The arm of a reception robot is raised by a gearmotor through one pair of spur gears. This is the larger gear. It is not fixed to its shaft: a friction clutch grips it from both sides and slips at 18 N m when a visitor forces the arm.
- Shaft: 20 mm in diameter (19.985), with two flats 17 mm apart.
- Pinion: module 1.5, 20 teeth, 20° pressure angle, 45 mm between centres, teeth 11 mm wide.
- Clutch linings: dry rings, 44 mm outside and 20.4 inside, one on each side, 10 mm apart.
- No oil or grease may reach the linings.
- The arm's angle is measured on the shaft, so some backlash is allowed.
- 40 are needed a year.

The centres of 45 mm and the 20-tooth pinion call for 40 teeth, which gives 2:1. The pitch circle is 60 mm and the root circle 56, so the 44 mm linings lie on flat metal out to their rims. Only their inner 0.3 mm overhangs the bore's chamfers, which open to 21 mm at the faces; that is under 2% of their area.

At the slip torque a tooth carries 18 / 0.030 = 600 N. Over 10 mm of width that is 600 / (10 x 1.5 x 0.39) = 103 MPa in bending, well within plain C45 without hardening. I turn and bore the blank, then hob it.

The bore is 20.06 mm, which leaves 0.075 on the shaft, so the wheel turns freely when the clutch slips but stays centred. Chamfers at its ends keep burrs off the linings. The teeth are cut 0.12 mm thin for backlash.

Lubricant is the real problem: oil on the linings would lower the slip torque. Teeth and bore get a dry PTFE film, and both sides are masked and stay bare steel.

The part in CadQuery (millimetres):

```python
"""Pitch wheel."""

import math
import cadquery as cq

SHAFT_D = 20
PITCH_MODULE = 1.5
PITCH_TEETH = (40, 20)
GEAR_WIDTH = 10


def polar(radius, angle):
    return (radius * math.cos(math.radians(angle)), radius * math.sin(math.radians(angle)))


def gear(module, teeth, backlash=0.12):
    """A spur gear's outline, 20 degrees, with a tooth on +x."""
    pitch = module * teeth / 2
    base, tip, root = pitch * math.cos(math.radians(20)), pitch + module, pitch - 1.25 * module
    involute = lambda r: math.tan(math.acos(base / r)) - math.acos(base / r)
    half = lambda r: math.degrees((math.pi / 2 - backlash / module) / teeth + involute(pitch) - involute(max(r, base)))
    start = max(base, root)
    middle = (start + tip) / 2
    profile = cq.Workplane("XY").moveTo(*polar(root, -half(root)))
    for k in range(teeth):
        point = lambda r, side: polar(r, 360 * k / teeth + side * half(r))
        if k > 0:
            profile = profile.lineTo(*point(root, -1))
        if start > root:
            profile = profile.lineTo(*point(start, -1))
        profile = (
            profile.threePointArc(point(middle, -1), point(tip, -1))
            .threePointArc(point(tip, 0), point(tip, 1))
            .threePointArc(point(middle, 1), point(start, 1))
        )
        if start > root:
            profile = profile.lineTo(*point(root, 1))
    return profile.close()


bore = (
    cq.Workplane("XZ")
    .polyline([
        (0, 0),
        (SHAFT_D / 2 + 0.5, 0),
        (SHAFT_D / 2 + 0.03, 0.5),
        (SHAFT_D / 2 + 0.03, GEAR_WIDTH - 0.5),
        (SHAFT_D / 2 + 0.5, GEAR_WIDTH),
        (0, GEAR_WIDTH),
    ])
    .close()
    .revolve(360, (0, 0, 0), (0, 1, 0))
)

wheel = gear(PITCH_MODULE, PITCH_TEETH[0]).extrude(GEAR_WIDTH).cut(bore)

result = wheel
```
